We need the housing that ties a gate ram's motor, worm gear and screw to its rear pivot. Datum: the point on the screw axis level with the worm.
- Tilt bolt: 9 mm shank, square to screw and worm, 67 mm behind; it carries a bush 38.2 mm long.
- Rear screw bearing: cup 47 x 12 mm, its back 48.5 mm behind.
- Worm axis: 32.25 mm below, square to the screw. A 35 x 11 mm bearing on one side and a 35 x 7 mm seal on the other both start 34 mm out.
- Motor and terminal cap: faces 38 mm out on either side, 90 mm registers, three M5 screws on a 55 mm radius, set in thread sealant. Three motor leads cross between them.
- Tube flange: closes the front, 52 mm ahead.
- Release shaft: 12 mm, from below, 16.7 mm behind.
- Under the terminal cap, placed from the worm's axis: a bearing cover on three M4 screws at 22.5 mm radius, seated 45 mm out; a terminal block on two M3 screws, one 31 mm above the other, 28 mm ahead and 42 mm out; an M4 earth screw 29 mm above, 43 mm out.
- Rating plate: on top, two 2 mm pins 47 mm apart, their middle 22.5 mm behind.

Thrust is 5,000 N both ways; pull arrives through the flange's screws. Outdoors, IP54. One part must serve left and right rams. 16,000 a year.

One part for both hands means two equal sides, so each gets the same spigot, bearing seat and tapped bosses, and motor and cap can swap. At 16,000 a year I die-cast it in A380 with walls of 4 mm, and machine only seats, bores, grooves, faces and threads.

The body is 74 x 97 x 105 mm. The rear bearing sits in a boss on the rear wall, directly in front of the two lugs, so push takes the shortest way to the tilt bolt. Each lug is 3.9 mm thick under its bolt seat: 2,500/(9 × 3.9) = 71 MPa at full load, under half of the alloy's yield. For the pull, four bosses on the same wall have cored holes for long tie screws from the flange, which spares the side walls.

A cored 12 mm duct below the worm takes the motor's leads past the gears. The release shaft runs in a bore of its own in the floor, with a shrouded well round its head. The upper M5 hole on each side opens into the gear room, so IP54 needs the sealant on its screw.

CAD program (build123d, mm):

```python
"""Gear case. Both sides are machined alike, so one case serves either hand.

The origin is on the screw axis at the case's rear face, 53 mm behind the brief's datum; y runs forward along the screw, z up toward the rating plate, x along the worm.
"""

import math
from functools import cache
from build123d import *

DRAFT = 2
CORE_DRAFT = 0.8
STOCK = 0.4  # on cast faces that are machined
LEAD_IN = 0.5
THICK_GROOVE = (2.7, 1.5)
B6202 = (15, 35, 11, 21.4)  # with the inner ring's outside
T30204 = (20, 47, 15.25, 14, 12, 6.3, 13)
SCREW_SEAT_D = T30204[1] - 0.02  # N7, for the rear bearing's cup
MODULE = 1.25
WHEEL_TEETH = 36
WORM_PITCH_D = 19.5
WORM_Y = 53
WHEEL_PITCH_D = MODULE * WHEEL_TEETH
CENTRES = (WHEEL_PITCH_D + WORM_PITCH_D) / 2
CASE_HALF, CASE_TOP, CASE_LENGTH, CASE_CORNER, CASE_EDGE = 37, 37, 105, 11, 2
CASE_BOTTOM, CASE_WALL, CASE_REAR_WALL = -60, 4, 4
CASE_MID, CASE_DEPTH = (CASE_TOP + CASE_BOTTOM) / 2, CASE_TOP - CASE_BOTTOM
MOUTH_WALL, LEDGE_Y, CORNER_INSET = 2, 99.5, 12.5
FLANGE_SCREWS = (2 * (CASE_HALF - CORNER_INSET), CASE_DEPTH - 2 * CORNER_INSET)
TIE_BOSS_D = 10.6
TIE_BOSS_Y = 15
TIE_HOLE_D = 4.8
TIE_HOLE_DEPTH = 11.5
PANEL_W, PANEL_FROM, PANEL_TO, PANEL_DEPTH = 44, 3, 78, 0.8
STEP_W, STEP_L, STEP_DEPTH = 50, 9, 0.6
PLATE_Y = 30.5
PLATE_PIN_PITCH = 47
PLATE_PIN_D = 2
PLATE_HOLE_DEPTH = 2.7
LUG_R, LUG_Y, LUG_GAP, LUG_OUTER, LUG_SINK_D, LUG_SEAT_Z = 26.5, 1, 38, 27.5, 18, 23.3
TILT_Y = -14
PIVOT_HOLE_D = 9.1
PAD_D, PAD_X, RECESS_X, DISC_X, EAR_X = 98, 38, 36, 33, 30.5
EAR_CIRCLE_R, EAR_R = 55, 6
EAR_ANGLES = (135, 225, 315)  # from the tube's direction toward the rating plate
SPIGOT_D, SPIGOT_PLAY, SPIGOT_WALL, SPIGOT_H, SPIGOT_GROOVE_X = 90, 0.08, 3.5, 6, 39.3
SPIGOT_GROOVE_D = SPIGOT_D - 2 * THICK_GROOVE[1]
SIDE_BOSS_D, SIDE_SEAT_X, SIDE_HOLE_D = 43, 34, 28
SIDE_BOSS_X = SIDE_SEAT_X + B6202[2]
COVER_SCREW_R = 22.5
COVER_EAR_D = 9
COVER_TAP = (8, 9.5)
DUCT, DUCT_D, DUCT_OUTER_D = (6, -33), 12, 19  # from the worm's axis
BLOCK_AT, BLOCK_SCREWS, BLOCK_SEAT_X, BLOCK_TAP = (28, 0), 31, 42, (6.5, 8)
EARTH_AT, EARTH_SEAT_X, EARTH_TAP = (0, 29), 43, (6.5, 8.5)
LOCK_Y, LOCK_D, LOCK_SEAT_Z, LOCK_TOP_Z, LOCK_BOSS_D = 36.3, 12, -64, -42, 18
SHROUD_D, SHROUD_Z, WELL_D, LOCK_SCREW_Z, LOCK_SCREW_Y = 23, -75, 16, -50.5, 49
REAR_BEARING_Y = 4.5
BEARING_BOSS_D = 54
BEARING_RELIEF_D = 41
REAR_BOSS_Y = REAR_BEARING_Y + T30204[4]


def tan(degrees):
    return math.tan(math.radians(degrees))


def polar(r, degrees):
    return r * math.cos(math.radians(degrees)), r * math.sin(math.radians(degrees))


def half_section(*points):
    """The half section of a round piece from its (radius, z) corners."""
    with BuildSketch(Plane.XZ) as section:
        Polygon(*points, align=None)
    return section.sketch


def ring_section(bore, outside, z0, z1):
    return half_section((bore / 2, z0), (outside / 2, z0), (outside / 2, z1), (bore / 2, z1))


def drafted(d, height, draft=DRAFT):
    """A boss or a cored hole that stands on the current place, d across at its foot."""
    with BuildPart(mode=Mode.PRIVATE) as cone:
        Cone(d / 2, d / 2 - height * tan(draft), height, align=ON_FOOT)
    return cone.part


ON_FOOT = (Align.CENTER, Align.CENTER, Align.MIN)
HANGING = (Align.CENTER, Align.CENTER, Align.MAX)
ALONG_TUBE = Plane((0, 0, 0), (1, 0, 0), (0, 1, 0))  # its z is the ram's y, its y the ram's -z


def side_face(x):
    """A plane square to the motor, with its origin on the worm's axis."""
    return Plane((x, WORM_Y, -CENTRES), (0, 1, 0), (1, 0, 0))


EARS = [polar(EAR_CIRCLE_R, angle) for angle in EAR_ANGLES]
COVER_SCREWS = [polar(COVER_SCREW_R, angle) for angle in (60, 180, 300)]
BLOCK_FEET = [(BLOCK_AT[0], BLOCK_AT[1] + way * BLOCK_SCREWS / 2) for way in (-1, 1)]


def eared_flange(height, grow=0.0):
    """The round flange with three ears that case, motor and cap share, drafted from its foot."""
    with BuildPart(mode=Mode.PRIVATE) as flange:
        add(drafted(PAD_D + 2 * grow, height))
        with BuildSketch():
            with Locations(*[Rot(0, 0, angle) * Pos(EAR_CIRCLE_R - EAR_R, 0) for angle in EAR_ANGLES]):
                SlotCenterToCenter(2 * EAR_R, 2 * (EAR_R + grow))
        extrude(amount=height, taper=DRAFT)
    return flange.part


def case_section(y, inset):
    with BuildSketch(ALONG_TUBE.offset(y)) as section:
        with Locations((0, -CASE_MID)):
            RectangleRounded(2 * (CASE_HALF - inset), CASE_DEPTH - 2 * inset, CASE_CORNER - inset)
    return section.sketch


def between_discs():
    """The hollow under the case between its side discs; the lower ears keep a rib each."""
    with BuildPart(mode=Mode.PRIVATE) as hollow:
        with BuildSketch(Plane.XY.offset(CASE_BOTTOM + CASE_CORNER)):
            with Locations((0, WORM_Y)):
                Rectangle(2 * DISC_X, CASE_LENGTH + 10)
                with GridLocations(2 * (EAR_X + 5), 2 * EARS[2][0], 2, 2):
                    Rectangle(10, 2 * EAR_R - 1, mode=Mode.SUBTRACT)
        extrude(amount=-50, taper=-1.5)
    return hollow.part


def release_hump():
    floor, reach = CASE_BOTTOM + CASE_WALL - 1, LOCK_Y + LOCK_BOSS_D / 2 - CASE_REAR_WALL
    with BuildPart(mode=Mode.PRIVATE) as hump:
        with BuildSketch(ALONG_TUBE.offset(CASE_REAR_WALL)) as section:
            with Locations((0, -floor)):
                Rectangle(LOCK_BOSS_D + 2, LOCK_TOP_Z - floor + 0.6, align=(Align.CENTER, Align.MAX))
            fillet(section.vertices().group_by(Axis.Y)[0], 2)
        extrude(amount=reach, taper=CORE_DRAFT)
        with BuildSketch(ALONG_TUBE.offset(CASE_REAR_WALL + reach)):
            with Locations((0, -LOCK_SCREW_Z)):
                Circle(5)
                Rectangle(10, LOCK_SCREW_Z - floor, align=(Align.CENTER, Align.MIN))
        extrude(amount=LOCK_SCREW_Y - CASE_REAR_WALL - reach, taper=DRAFT)
    return hump.part


def release_cores(grow=0.0):
    rear, front = CASE_REAR_WALL + 1, LOCK_Y - SHROUD_D / 2 - 1
    with BuildPart(mode=Mode.PRIVATE) as cores:
        with Locations((0, LOCK_Y, SHROUD_Z)):
            add(drafted(WELL_D - STOCK + 2 * grow, LOCK_SEAT_Z - SHROUD_Z - STOCK, 1.5))
            add(drafted(LOCK_D - 0.8 + 2 * grow, LOCK_TOP_Z - SHROUD_Z - 2 + grow, 1.5))
        with BuildSketch(Plane.XY.offset(CASE_BOTTOM - 1)):
            with Locations((0, (rear + front) / 2)):
                RectangleRounded(LOCK_D + 2 * grow, front - rear + 2 * grow, 3)
        extrude(amount=LOCK_TOP_Z - CASE_BOTTOM - 2.5 + grow, taper=DRAFT)
    return cores.part


@cache
def gear_case_casting():
    field = PAD_X + STOCK
    with BuildPart() as side:
        with Locations(side_face(EAR_X - 1)):
            add(eared_flange(field - EAR_X + 1, 0.3))
        add(between_discs(), mode=Mode.SUBTRACT)
        with Locations(side_face(field)):
            add(drafted(SPIGOT_D + 2 * STOCK, SPIGOT_H - STOCK))

    # inside the spigot the wall is sunk, round the bosses for the bearing and its cover, terminal block and earth
    with BuildPart() as recess:
        with Locations(side_face(RECESS_X)):
            add(drafted(SPIGOT_D - 2 * SPIGOT_WALL - 0.4, field - RECESS_X + SPIGOT_H, -3))
    with BuildPart() as bosses:
        with Locations(side_face(RECESS_X)):
            add(drafted(SIDE_BOSS_D, SIDE_BOSS_X - RECESS_X))
            with Locations(*COVER_SCREWS):
                add(drafted(COVER_EAR_D + 0.6, SIDE_BOSS_X - RECESS_X))
            with Locations(*BLOCK_FEET):
                add(drafted(7.5, BLOCK_SEAT_X - RECESS_X, 5))
            with Locations(EARTH_AT):
                add(drafted(8.6, EARTH_SEAT_X - RECESS_X, 3))

    with BuildPart() as lug:
        with BuildSketch(Plane.XY.offset(LUG_GAP / 2)):
            with Locations((0, LUG_Y)):
                Circle(LUG_R)
            with Locations((0, LUG_Y)):
                Rectangle(2 * LUG_R + 2, LUG_R + 1, align=(Align.CENTER, Align.MIN), mode=Mode.SUBTRACT)
        extrude(amount=LUG_OUTER - LUG_GAP / 2)
        lean = (LUG_R + 1) * tan(1.5)
        with BuildSketch(Plane.YZ):
            Polygon((LUG_Y, LUG_GAP / 2), (LUG_Y, LUG_OUTER), (LUG_Y - LUG_R - 1, LUG_OUTER - lean), (LUG_Y - LUG_R - 1, LUG_GAP / 2 + lean), align=None)
        extrude(amount=LUG_R + 1, both=True, mode=Mode.INTERSECT)
        fillet(lug.faces().sort_by(Axis.Z)[-1].edges().filter_by(GeomType.LINE, reverse=True), 1.5)

    with BuildPart() as case:
        extrude(case_section(0, 0), amount=CASE_LENGTH)
        fillet(case.faces().sort_by(Axis.Y)[0].edges(), CASE_EDGE)
        add([side.part, mirror(side.part, Plane.YZ, mode=Mode.PRIVATE), lug.part, mirror(lug.part, Plane.XY, mode=Mode.PRIVATE)])
        add([recess.part, mirror(recess.part, Plane.YZ, mode=Mode.PRIVATE)], mode=Mode.SUBTRACT)
        add([bosses.part, mirror(bosses.part, Plane.YZ, mode=Mode.PRIVATE)])
        # duct for the motor's leads, and the shroud round the release's head
        with BuildSketch(side_face(0)):
            with Locations(DUCT):
                with BuildLine():
                    a, b = polar(DUCT_OUTER_D / 2, 180 + 5), polar(DUCT_OUTER_D / 2, -5)
                    ThreePointArc(*[(DUCT[0] + u, DUCT[1] + v) for u, v in (a, (0, -DUCT_OUTER_D / 2), b)])
                    Polyline(*[(DUCT[0] + u, DUCT[1] + v) for u, v in (b, (b[0] + 10 * tan(5), b[1] + 10), (a[0] - 10 * tan(5), a[1] + 10), a)])
            make_face()
        extrude(amount=DISC_X + 1.5, both=True)
        with Locations(Pos(0, LOCK_Y, CASE_BOTTOM) * Rot(180, 0, 0)):
            add(drafted(SHROUD_D, CASE_BOTTOM - SHROUD_Z))
        # gear room, mouth, and the bosses for the flange's screws and the rear bearing
        extrude(case_section(LEDGE_Y + STOCK, CASE_WALL), amount=CASE_REAR_WALL - LEDGE_Y - STOCK, taper=CORE_DRAFT, mode=Mode.SUBTRACT)
        extrude(case_section(LEDGE_Y + STOCK, MOUTH_WALL + STOCK + 0.1), amount=CASE_LENGTH - LEDGE_Y, taper=-DRAFT, mode=Mode.SUBTRACT)
        with Locations(ALONG_TUBE * Pos(0, -CASE_MID)):
            with GridLocations(*FLANGE_SCREWS, 2, 2):
                with Locations((0, 0, CASE_REAR_WALL)):
                    add(drafted(TIE_BOSS_D, TIE_BOSS_Y - CASE_REAR_WALL, 1))
                with Locations(Pos(0, 0, TIE_BOSS_Y) * Rot(180, 0, 0)):
                    add(drafted(TIE_HOLE_D, TIE_HOLE_DEPTH, CORE_DRAFT), mode=Mode.SUBTRACT)
        with Locations(ALONG_TUBE.offset(CASE_REAR_WALL)):
            add(drafted(BEARING_BOSS_D + 1, REAR_BOSS_Y - CASE_REAR_WALL))
        with Locations(ALONG_TUBE.offset(REAR_BEARING_Y + STOCK)):
            add(drafted(T30204[1] - 1.5, T30204[4], -DRAFT), mode=Mode.SUBTRACT)
        with Locations(ALONG_TUBE.offset(REAR_BEARING_Y - 1)):
            add(drafted(BEARING_RELIEF_D, 2, -10), mode=Mode.SUBTRACT)
        # the release shaft's bearing stands in the gear room; it is cored from below, and so is the hump behind it
        add(release_hump())
        add(release_cores(), mode=Mode.SUBTRACT)
        # cored from both sides: the worm's seats and the duct
        with BuildPart(mode=Mode.PRIVATE) as cores:
            with Locations(side_face(SIDE_SEAT_X + STOCK)):
                add(drafted(B6202[1] - 1.6, B6202[2] + 1, -DRAFT))
            with Locations(side_face(0) * Pos(*DUCT)):
                add(drafted(DUCT_D, field + 1, -1.2))
        add([cores.part, mirror(cores.part, Plane.YZ, mode=Mode.PRIVATE)], mode=Mode.SUBTRACT)
        # sunk panel for the rating plate, and the step at the front edge
        with BuildSketch(Plane.XY.offset(CASE_TOP)):
            with Locations((0, (PANEL_FROM + PANEL_TO) / 2)):
                RectangleRounded(PANEL_W, PANEL_TO - PANEL_FROM, 4)
        extrude(amount=-PANEL_DEPTH, taper=10, mode=Mode.SUBTRACT)
        with BuildSketch(Plane.XY.offset(CASE_TOP)):
            with Locations((0, CASE_LENGTH)):
                RectangleRounded(STEP_W, 2 * STEP_L, 1)
        extrude(amount=-STEP_DEPTH, taper=10, mode=Mode.SUBTRACT)
    return case.part


with BuildPart() as side:
    with Locations(side_face(0)):
        with BuildPart(mode=Mode.PRIVATE) as seat:
            r, face = B6202[1] / 2, COVER_SCREW_R + COVER_EAR_D
            revolve(half_section((0, EAR_X), (SIDE_HOLE_D / 2, EAR_X), (SIDE_HOLE_D / 2, SIDE_SEAT_X), (r, SIDE_SEAT_X), (r, SIDE_BOSS_X - LEAD_IN), (r + LEAD_IN, SIDE_BOSS_X),
                                 (face, SIDE_BOSS_X), (face, SIDE_BOSS_X + 1), (0, SIDE_BOSS_X + 1)), Axis.Z)
            with Locations(*[(*at, SIDE_BOSS_X) for at in COVER_SCREWS]):
                Cylinder(4 / 2, COVER_TAP[0], align=HANGING)
                Cylinder(3.3 / 2, COVER_TAP[1], align=HANGING)
            r, top = (SPIGOT_D - SPIGOT_PLAY) / 2, PAD_X + SPIGOT_H
            revolve(half_section((r, PAD_X), (r + 20, PAD_X), (r + 20, top + LEAD_IN), (r - 2 * LEAD_IN, top + LEAD_IN), (r, top - LEAD_IN)), Axis.Z)
            revolve(ring_section(SPIGOT_GROOVE_D, SPIGOT_D + 2, SPIGOT_GROOVE_X, SPIGOT_GROOVE_X + THICK_GROOVE[0]), Axis.Z)
            with Locations(*[(*ear, EAR_X - 0.5) for ear in EARS]):
                Cylinder(5 / 2, 10, align=ON_FOOT)
            with Locations(*[(*foot, BLOCK_SEAT_X) for foot in BLOCK_FEET]):
                Cylinder(3 / 2, BLOCK_TAP[0], align=HANGING)
                Cylinder(2.5 / 2, BLOCK_TAP[1], align=HANGING)
            with Locations((*EARTH_AT, EARTH_SEAT_X)):
                Cylinder(4 / 2, EARTH_TAP[0], align=HANGING)
                Cylinder(3.3 / 2, EARTH_TAP[1], align=HANGING)
        add(seat.part)
with BuildPart() as case:
    add(gear_case_casting())
    add([side.part, mirror(side.part, Plane.YZ, mode=Mode.PRIVATE)], mode=Mode.SUBTRACT)
    # mouth and the rear bearing's seat
    extrude(case_section(LEDGE_Y, MOUTH_WALL), amount=CASE_LENGTH - LEDGE_Y, mode=Mode.SUBTRACT)
    extrude(case_section(CASE_LENGTH - LEAD_IN, MOUTH_WALL), amount=LEAD_IN, taper=-45, mode=Mode.SUBTRACT)
    r = SCREW_SEAT_D / 2
    with BuildPart(mode=Mode.PRIVATE) as seat:
        revolve(half_section((0, REAR_BEARING_Y), (r, REAR_BEARING_Y), (r, REAR_BOSS_Y + 1), (0, REAR_BOSS_Y + 1)), Axis.Z)
    with Locations(ALONG_TUBE):
        add(seat.part, mode=Mode.SUBTRACT)
    # tilt bolt
    with Locations((0, TILT_Y, 0)):
        Cylinder(PIVOT_HOLE_D / 2, 2 * LUG_OUTER, mode=Mode.SUBTRACT)
        with Locations(Pos(0, 0, LUG_SEAT_Z), Pos(0, 0, -LUG_SEAT_Z) * Rot(180, 0, 0)):
            Cylinder(LUG_SINK_D / 2, 8, align=ON_FOOT, mode=Mode.SUBTRACT)
    # the release shaft's bore, the well for its key, and the screw that keeps it from inside
    with Locations((0, LOCK_Y, LOCK_SEAT_Z)):
        Cylinder(WELL_D / 2, LOCK_SEAT_Z - SHROUD_Z, align=HANGING, mode=Mode.SUBTRACT)
        Cylinder(LOCK_D / 2, LOCK_TOP_Z - LOCK_SEAT_Z + 1, align=ON_FOOT, mode=Mode.SUBTRACT)
        Cone(LOCK_D / 2 + 1, LOCK_D / 2, 1, align=ON_FOOT, mode=Mode.SUBTRACT)
    with Locations(ALONG_TUBE * Pos(0, -LOCK_SCREW_Z, LOCK_Y)):
        Cylinder(5 / 2, LOCK_SCREW_Y - LOCK_Y, align=ON_FOOT, mode=Mode.SUBTRACT)
    # pins of the rating plate
    with Locations((0, PLATE_Y, CASE_TOP - PANEL_DEPTH)):
        with GridLocations(1, PLATE_PIN_PITCH, 1, 2):
            Cylinder(PLATE_PIN_D / 2, PLATE_HOLE_DEPTH, align=HANGING, mode=Mode.SUBTRACT)
            with Locations((0, 0, -PLATE_HOLE_DEPTH)):
                Cone(0, PLATE_PIN_D / 2, PLATE_PIN_D / 2 * tan(20), align=HANGING, mode=Mode.SUBTRACT)

result = case.part
```
